A steel exhaust canister stands on the flat aluminium roof of our vacuum pump's oil case. We need the seal between them, 3,000 a year, to stop oily gas creeping out under the canister.

All positions are from the canister's centre. Its open rim is 48 mm outside and 43 mm inside. Two M3 screws pass down inside the canister to threads in the roof, 18 mm to either side. At right angles to them, also 18 mm out, two 2.5 mm holes return separated oil to the case and must stay open. In the middle stands a round fitting of 24 mm diameter, which seats metal to metal on the roof.

With the screws tight, the rim stands 0.8 mm above the roof. Inside are warm mineral oil and water vapour at about atmospheric pressure. The seal should be easy to place by hand, in a workshop as well as here.

Only the canister's rim does any sealing, and it is (48 − 43) / 2 = 2.5 mm wide. A ring as narrow as that would have nothing to hold it in place during fitting. So the gasket reaches inwards to a 25 mm hole, and the 24 mm fitting centres it with 0.5 mm to spare all round.

It is NBR, which stands warm mineral oil, cut from 1 mm sheet with a steel-rule die. In the 0.8 mm gap it is squeezed by 20%.

Four equal 3.4 mm holes lie 18 mm from the centre, a quarter turn apart. Two pass the screws and two leave the oil returns open. Because they are all alike, the gasket fits in any of four positions and either way up. The holes end 1.8 mm inside the rim, so none breaks the sealing face. The narrowest web is 3.8 mm, which cuts cleanly and doesn't tear in handling.

The part in CadQuery (millimetres):

```python
"""Canister gasket."""

import cadquery as cq

GASKET = 1
CLEAR = {3: 3.4, 4: 4.5, 5: 5.5, 6: 6.6}
CAN_D = 48
CAN_SCREW_R = 18
CAN_SCREWS = [(-CAN_SCREW_R, 0), (CAN_SCREW_R, 0)]
CAN_DRAINS = [(0, -CAN_SCREW_R), (0, CAN_SCREW_R)]
MIST_D = 24


result = (
    cq.Workplane("XY")
    .circle(CAN_D / 2)
    .circle((MIST_D + 1) / 2)
    .pushPoints(CAN_SCREWS + CAN_DRAINS)
    .circle(CLEAR[3] / 2)
    .extrude(GASKET)
)
```
